Pilots open an engine oil tank by hand, often in gloves, with a quarter turn of its filler cap. This part is the outside of the cap. Heights are from the top face of the inner plate that it covers.

- Inner plate: stainless 304, 62.3 mm across, with a flat ring at its edge at height 0 and a rim reaching down to -7.5 mm. The two are joined for good along their lower edges, and shut a hollow between them.
- Turning takes about 3 Nm, by estimate, as the catch rides over its hump.
- The bay's oil door is 21 mm above the plate.
- Rain, oil and cleaning fluid must run off; no sharp edges.
- Outdoor temperatures from -30 °C, tank oil to 130 °C.
- Yearly need: 3,000.

Lid and grip are one pressing of 1 mm stainless 304, so nothing can work loose and no joint shows on top. It is drawn in four stages with anneals between, because the narrow grip stretches the sheet far more than the lid does.

The skirt is 64.5 mm outside and 62.5 mm inside, which slips over the plate with 0.1 mm a side. It ends 7.5 mm down, flush with the plate's rim, so one TIG weld closes the edge. A flat ring lies on the plate, and inside it the crown rises to 6.5 mm to shed water.

The grip is a bar about 52 mm long and 12 mm wide where it leaves the crown. It tops out at 17.5 mm, under the door and 11 mm above the crown. Its ends are round and its straight sides 39 mm long, so at 3 Nm, fingers at the ends of these sides push with about 3 / 0.039 = 77 N. Its sides slope 9° so that it leaves the punch, and its arched top has 3.5 mm edges.

The model, in CadQuery:

```python
"""Cap shell."""

import math

import cadquery as cq

T = 1  # thickness of the sheet
CAP_R, SKIRT_H, CROWN_R, CROWN_STEP, CROWN_H = 32.25, 7.5, 28.25, 2.5, 6.5
GRIP_L, GRIP_W, GRIP_H, GRIP_DRAFT, GRIP_ARCH_R, GRIP_ROUND = 53, 14, 17.5, 9, 140, 3.5


def cap_form(inset):
    """The cap as a solid, to its outer face (inset 0) or its inner one (inset T)."""
    ring, crown, step = T - inset, CROWN_R - inset, CROWN_STEP - inset
    rim, top = CAP_R - inset, CROWN_H - inset

    arch = (
        cq.Workplane("XZ", origin=(0, 0, GRIP_H - GRIP_ARCH_R))
        .circle(GRIP_ARCH_R - inset)
        .extrude(GRIP_W, both=True)
    )
    grip = (
        cq.Workplane("XY")
        .slot2D(GRIP_L - 2 * inset, GRIP_W - 2 * inset)
        .extrude(GRIP_H + 1, taper=GRIP_DRAFT)
        .intersect(arch)
        .faces(">Z")
        .edges()
        .fillet(GRIP_ROUND - inset)
    )

    # rounds at the rim and at the foot of the crown
    rim_round, foot_round = 2 - inset, 0.5 + inset
    slope = math.atan2(step - ring, 1)
    setback = foot_round * math.tan(slope / 2)

    # the crown is a dome, level at the axis
    rise = top - step
    dome_r = (crown**2 + rise**2) / (2 * rise)
    half = math.atan2(rise, crown)
    dome_mid = (dome_r * math.sin(half), top - dome_r * (1 - math.cos(half)))

    cap = (
        cq.Workplane("XZ")
        .moveTo(0, -SKIRT_H)
        .lineTo(rim, -SKIRT_H)
        .lineTo(rim, ring - rim_round)
        .tangentArcPoint((rim - rim_round, ring), relative=False)
        .lineTo(crown + 1 + setback, ring)
        .tangentArcPoint(
            (crown + 1 - setback * math.cos(slope), ring + setback * math.sin(slope)),
            relative=False,
        )
        .lineTo(crown, step)
        .threePointArc(dome_mid, (0, top))
        .close()
        .revolve(360, (0, 0, 0), (0, 1, 0))
    )

    # the seam between grip and crown
    seam = cq.selectors.BoxSelector(
        (-GRIP_L / 2, -GRIP_W, 0), (GRIP_L / 2, GRIP_W, CROWN_H), boundingbox=True
    )
    return cap.union(grip).edges(seam).fillet(0.7 + inset)


result = cap_form(0).cut(cap_form(T))
```
